- Lifts one corner of a 25 g toy quadcopter. Turns anticlockwise, seen from above.
- Heights from the motor's top face, on the rotor's axis.
- Shaft: plain, 0.8 mm across, ending at 4.5. The pod round the motor reaches 0.8.
- Speed about 21,000 rpm in hover and 29,000 at full throttle, with 0.5 mN m and 0.12 N of thrust wanted.
- The next rotors stand 56.3 mm away. The toy's round cover is centred 39.8 mm away; its radius is 19 mm up to height 0.5 and 17.7 mm at 1.9.
- It hits walls and fingers, and an owner must be able to replace it by hand.
- Clockwise propellers fit the same shaft, so the two kinds must be told apart. The housing shows two dots at anticlockwise corners.
- 400,000 a year.

Thrust comes cheapest from a large disc, and the cover limits it: 39.8 - 17.7 leaves about 22 mm of radius. I take 20.5 mm.

Each of the two blades is flat below and arched above, with the high edge leading. Its pitch falls from 24° at 6 mm radius to 13° at 18 mm, since the tip moves faster. The blade is widest, 6.2 mm, at 12 mm radius. Its edges are 0.3 mm thick, not sharp, for the sake of fingers.

The shaft is plain, so the hub has to grip it. Three flats in the bore stand 0.74 mm across the inscribed circle and press on the 0.8 mm shaft over about 3.2 mm. Flats give way more easily than a full round bore would, and a cone at the mouth leads the shaft in. The grip is to be tested.

Nylon 6, injection moulded, bends in a crash where a brittle plastic would chip. Two dots on each blade match the housing.

The model, in CadQuery:

```python
"""Propeller CCW. Heights are from the hub's lower face, which stands 0.9 above the motor's top face."""

import cadquery as cq

CORNERS = (225, 315, 45, 135)
LEAD_IN = 0.3
DOT_D, DOT_H, DOT_PITCH = 0.9, 0.15, 1.6  # one dot on the housing and blades of clockwise rotors, two on the others
HUB_R, HUB_H, HUB_ROUND = 1.8, 5.3, 1.1
HUB_NECK_R, HUB_NECK_H = 1.55, 1.3
HUB_BORE, HUB_GRIP, HUB_DEPTH = 0.95, 0.74, 3.6  # three flats in the bore grip the motor's 0.8 shaft
BLADE_EDGE = 0.3
BLADE = [  # radius, width, height of its middle, rise to the leading edge, thickness
    (0.8, 2.4, 3, 1.6, 0.8),
    (3, 3.2, 2.75, 1.85, 0.75),
    (6, 4.8, 2.35, 2.1, 0.7),
    (9, 5.9, 2.1, 2.1, 0.7),
    (12, 6.2, 2, 1.9, 0.7),
    (15, 5.7, 1.95, 1.55, 0.65),
    (18, 4.3, 1.95, 1, 0.6),
    (19.7, 2.7, 1.95, 0.6, 0.5),
    (20.5, 1.2, 1.95, 0.25, 0.35),
]


def dots(corner):
    """How many dots mark the housing and the propeller at that corner."""
    return CORNERS.index(corner) % 2 + 1


def blade_section(r, width, middle, rise, thick):
    """Flat below and arched above; the leading edge is the high one, at +y."""
    edge = BLADE_EDGE / 2
    lead, trail = (width / 2, middle + rise / 2), (-width / 2, middle - rise / 2)
    return (
        cq.Workplane("YZ", origin=(r, 0, 0))
        .moveTo(lead[0], lead[1] + edge)
        .lineTo(lead[0], lead[1] - edge)
        .lineTo(trail[0], trail[1] - edge)
        .lineTo(trail[0], trail[1] + edge)
        .spline([(0, middle + thick - edge), (lead[0], lead[1] + edge)], includeCurrent=True)
        .close()
        .val()
    )


marks = dots(CORNERS[1])

r, _, middle, _, thick = BLADE[3]
dot = cq.Solid.makeCone(DOT_D / 2, DOT_D / 2 - DOT_H, thick / 2 + 2 * DOT_H)
blade = cq.Workplane(obj=cq.Solid.makeLoft([blade_section(*row) for row in BLADE])).union(
    cq.Workplane("XY", origin=(r, 0, middle + thick / 4))
    .rarray(DOT_PITCH, 1, marks, 1)
    .eachpoint(lambda loc: dot.moved(loc), useLocalCoordinates=True)
)

bore = (
    cq.Workplane("XY")
    .polygon(3, HUB_GRIP / 0.5)  # over the corners, twice the size over the flats
    .extrude(HUB_DEPTH)
    .rotate((0, 0, 0), (0, 0, 1), 90)
    .intersect(cq.Workplane("XY").circle(HUB_BORE / 2).extrude(HUB_DEPTH))
)
lead_in = cq.Workplane(obj=cq.Solid.makeCone(HUB_BORE / 2 + 0.15, HUB_GRIP / 2 - 0.05, LEAD_IN + 0.1))

propeller = (
    cq.Workplane("XZ")
    .polyline([(0, 0), (HUB_NECK_R, 0), (HUB_NECK_R, HUB_NECK_H - 0.3), (HUB_R, HUB_NECK_H), (HUB_R, HUB_H), (0, HUB_H)])
    .close()
    .revolve(360, (0, 0, 0), (0, 1, 0))
    .faces(">Z")
    .edges()
    .fillet(HUB_ROUND)
    .union(blade.rotate((0, 0, 0), (0, 0, 1), 90))
    .union(blade.rotate((0, 0, 0), (0, 0, 1), 270))
    .cut(bore)
    .cut(lead_in)
)

result = propeller
```
